- Keeps a floor roller at its distance from a robot's side plate, 1,200 a year.
- It sits on a ground axle of Ø7.98.
- One end bears on the inner ring of a 608 ball bearing, about 12 mm across; the outer ring and seal turn and must not be touched.
- The other end bears on a phenolic laminate plate with an 8.1 mm hole. The distance from ring to plate is 7 mm.
- A nut outside the plate clamps the row with about 3 kN. The spacer carries nothing else.
- Dusty floors close by.

The clamp force and the bearing's inner ring decide this sleeve. It is 12 mm outside, so it presses on the inner ring alone, and 7 mm long to fill the gap.

The bore is 8.2 mm: loose enough to slip over the axle, yet tight enough to stay central on the ring. Both outer edges are broken by 0.3 mm, which leaves a face from 8.2 to 11.4 mm, or 49 mm². Under 3 kN that is 61 MPa, safe for aluminium and bearable for laminate pressed across its layers.

I turn it from 6061 bar, drill it and part it off in one go. Anodising keeps it from corroding near the floor.

CAD program (CadQuery, mm):

```python
"""Roller spacer."""

import cadquery as cq

SIDE_W = 80
PIVOT_BEARING = (8, 22, 7)  # 608, sealed and greased for life, as it lies bare in push rods and rollers
ROLLER_W = 62
SPACER_D = 12
SADDLE_T = 8

ROLLER_HUB = 2 * PIVOT_BEARING[2] + SADDLE_T
SPACER_BORE = 8.2

length = SIDE_W - ROLLER_W - ROLLER_HUB // 2

result = (
    cq.Workplane("XY")
    .circle(SPACER_D / 2)
    .extrude(length)
    .faces("|Z")
    .edges()
    .chamfer(0.3)
    .faces(">Z")
    .workplane()
    .hole(SPACER_BORE)
)
```
